Inside a 212 mm gong, a turning arm must carry a hammer ring and let it strike once a turn.

Datum: the arm's shaft, 7.94 mm in diameter, with a flat that leaves 7 mm. The arm takes up the last 10 mm of the shaft. An M5 × 8 set screw at half that length bears on the flat. The gong's axis is parallel and 63 mm away, and a 16 mm post stands on it.

The hammer is a ring, 28 mm outside with a 14 mm hole. It hangs loose on a 6 mm shoulder screw with an M5 thread 9.5 mm long. Ring, screw and washer weigh 15 g together.

The ring must hit the gong's wall when flung out, and pass it when knocked back. The shaft should run smoothly. This hangs outdoors under the gong. Make 1,200 a year.

The ring can shift 4 mm either way on its screw. With the screw 28 mm from the shaft, the ring's edge reaches 63 + 28 + 4 + 14 = 109 mm from the gong's axis, 3 mm past the 106 mm wall. Knocked back it reaches 101 mm and passes.

To run smoothly the arm carries its own counterweight, a disc of 29.5 mm centred 19 mm behind the shaft. Its surplus over the arm is about 450 g·mm, against 15 g × 28 mm = 420 for the hammer. Its far edge is 34 mm from the shaft, clear of the gong's near wall at 43 mm.

The whole outline is laser cut from 10 mm mild steel, so the weight costs no extra piece. The plate leaves 2.5 mm on each side of the M5 cross hole in the hub, and holds the full thread of the hammer's screw. The hub's 11 mm radius brings the set screw's outer end about flush. Holes are drilled, then the arm is tumbled and zinc plated.

The model, in FreeCAD:

```python
"""Striker arm."""

import math
import FreeCAD as App
import Part
from FreeCAD import Vector

SHAFT_D = 7.94
ARM_T, ARM_HUB, ARM_REACH, WEIGHT_D, WEIGHT_AT = 10, 22, 28, 29.5, 19  # the weight balances arm, pin and striker

hub = Part.makeCylinder(ARM_HUB / 2, ARM_T)

bar_r = 14 / 2
sides = Part.makePolygon([
    Vector(ARM_REACH, bar_r, 0),
    Vector(0, bar_r, 0),
    Vector(0, -bar_r, 0),
    Vector(ARM_REACH, -bar_r, 0),
])
tip = Part.Arc(
    Vector(ARM_REACH, -bar_r, 0),
    Vector(ARM_REACH + bar_r, 0, 0),
    Vector(ARM_REACH, bar_r, 0),
).toShape()
bar = Part.Face(Part.Wire(sides.Edges + [tip])).extrude(Vector(0, 0, ARM_T))

weight = Part.makeCylinder(WEIGHT_D / 2, ARM_T, Vector(-WEIGHT_AT, 0, 0))

arm = hub.multiFuse([bar, weight]).removeSplitter()

shaft_hole = Part.makeCylinder(math.ceil(SHAFT_D) / 2, ARM_T)
pin_hole = Part.makeCylinder(5 / 2, ARM_T, Vector(ARM_REACH, 0, 0))
arm = arm.cut(shaft_hole).cut(pin_hole)

cross_hole = Part.makeCylinder(5 / 2, ARM_HUB, Vector(0, 0, ARM_T / 2), Vector(0, 1, 0))

result = arm.cut(cross_hole)
Part.show(result)
```
